Background: a toy turret stretches each dart's elastic band along a tube. This part closes the tube's front end and holds the front loops of six bands. The datum is the tube's end face.

- Tube: 42 mm outside and 40.2 mm bore. A rib 2 mm wide and 1 mm high runs along the bore, midway between two dart places. Three catches, 0.4 mm high, stand 6.5 mm inside the end.
- Bands: 2 mm cord, one every 60°, coming over the rim from darts that lie outside the tube. Each pulls rearward with about 3 N. The loop is put on by hand and must stay on while the band is stretched. The band is threaded through its dart and flies with it, so the loop must then slip off forwards.
- The turret may be picked up by this part, with 9 N.
- It is pulled off by hand for service.
- Yearly number: 200.

Six bands pull this cap onto its tube, so it needs no screws: a push fit and the tube's catches are enough.

The spigot is 10 mm long and 40.25 mm across, 0.05 mm over the bore. A groove takes the catches, and a slot takes the rib, which lines the hooks up with the dart places. The rim is 43.5 mm across, bears on the tube's end, and is rounded where the bands cross it.

Each hook is a 3.6 mm peg with a rounded end. It leans outward by 30°, and a band pulling back over the rim still draws its loop down towards the root. Once the dart has flown past the rim, it pulls the loop forwards off the peg's rounded end. With 3 N acting about 1.3 mm up the peg from the rim, the peg sees 3.9 / 4.58 = 0.85 MPa. A rib 1.8 mm wide joins each peg's root to the floor.

The floor is 1.6 mm thick and sunk 5 mm, with a shallow dish. The cap is printed in PLA on its spigot, hooks upward, with supports under the floor and under the rim, which overhangs the spigot by 1.6 mm.

CAD program (CadQuery, mm):

```python
"""Front cap. z = 0 bears on the end of the tube."""

from math import cos, radians, sin
import cadquery as cq

PRESS = 0.05
RUN = 0.3
LEAD_IN = 0.4
PLACES = 6
CUP_WALL = 1.4
TUBE_D = 42
TUBE_WALL = 0.9
KEY_W, KEY_H, KEY_ANGLE = 2, 1, 30  # rib that lines the hooks up with the dart places
PIP_H = 0.4
PIP_L = 2.4
PIP_AT = 6.5
RIM_D, RIM_BORE, RIM_L, RIM_STEP, CAP_SPIGOT_L = 43.5, 37, 4, 0.8, 10
CAP_FLOOR, CAP_FLOOR_T, CAP_DISH, CAP_DISH_DEPTH = 5, 1.6, 24, 0.4
HOOK_R, HOOK_D, HOOK_L, HOOK_LEAN, HOOK_SUNK = 19.6, 3.6, 3, 30, 1.2
HOOK_RIB_R, HOOK_RIB_W = 15.5, 1.8
TUBE_BORE = TUBE_D - 2 * TUBE_WALL


def polar(r, angle, about=(0, 0)):
    return (about[0] + r * cos(radians(angle)), about[1] + r * sin(radians(angle)))


def rims(part, z, d):
    """The round edges of that diameter at that height."""
    return [e for e in part.edges("%CIRCLE").vals() if abs(e.Center().z - z) < 1e-3 and abs(2 * e.radius() - d) < 1e-3]


def key_slot(z, length):
    """Room for the tube's rib in a spigot."""
    return (
        cq.Workplane("XY")
        .box(2 * (CUP_WALL + KEY_H), KEY_W + RUN, length, centered=(True, True, False))
        .rotate((0, 0, 0), (0, 0, 1), KEY_ANGLE)
        .translate((*polar(TUBE_BORE / 2, KEY_ANGLE), z))
    )


def pip_section(z, play=0.0):
    """A catch, or with play its groove, in a plane through the tube's axis."""
    wall, crest = TUBE_BORE / 2 + PIP_H, TUBE_BORE / 2 - PIP_H - play
    root, land = PIP_L / 2 + PIP_H, PIP_L / 2 - PIP_H
    return (
        cq.Workplane("XZ")
        .polyline([(wall, z - root), (wall, z + root), (crest, z + land), (crest, z - land)])
        .close()
    )


spigot, floor = TUBE_BORE + PRESS, RIM_L - CAP_FLOOR
on_floor = cq.Workplane("XY", origin=(0, 0, floor))

cap = (
    cq.Workplane("XY")
    .circle(RIM_D / 2)
    .extrude(RIM_L - RIM_STEP)
    .union(cq.Workplane("XY").circle(RIM_D / 2 - RIM_STEP).extrude(RIM_L))
    .union(cq.Workplane("XY").circle(spigot / 2).extrude(-CAP_SPIGOT_L))
    .cut(cq.Workplane("XY").circle(RIM_BORE / 2).extrude(2 * CAP_SPIGOT_L, both=True))
    .union(on_floor.circle(RIM_BORE / 2).extrude(-CAP_FLOOR_T))
    .cut(on_floor.circle(CAP_DISH / 2).extrude(-CAP_DISH_DEPTH, combine=False))
)
cap = cap.newObject(
    rims(cap, RIM_L - RIM_STEP, RIM_D) + rims(cap, RIM_L, RIM_D - 2 * RIM_STEP) + rims(cap, RIM_L, RIM_BORE)
).fillet(LEAD_IN)
cap = cap.newObject(rims(cap, -CAP_SPIGOT_L, spigot)).chamfer(LEAD_IN)
cap = cap.cut(pip_section(-PIP_AT, PRESS).revolve(360, (0, 0, 0), (0, 1, 0)))

ribs = (
    cq.Workplane("XY", origin=(0, 0, floor))
    .polarArray((HOOK_RIB_R + HOOK_R) / 2, 0, 360, PLACES)
    .slot2D(HOOK_R - HOOK_RIB_R, HOOK_RIB_W)
    .extrude(CAP_FLOOR)
)
cap = cap.union(ribs)

hook = (
    cq.Workplane("XY")
    .circle(HOOK_D / 2)
    .extrude(HOOK_L + HOOK_D / 2)
    .faces(">Z")
    .edges()
    .fillet(0.45 * HOOK_D)
    .rotate((0, 0, 0), (0, 1, 0), HOOK_LEAN)
    .translate((HOOK_R, 0, RIM_L - HOOK_SUNK))
)
for k in range(PLACES):
    cap = cap.union(hook.rotate((0, 0, 0), (0, 0, 1), 360 * k / PLACES))

cap = cap.cut(key_slot(-CAP_SPIGOT_L, CAP_SPIGOT_L))

result = cap
```
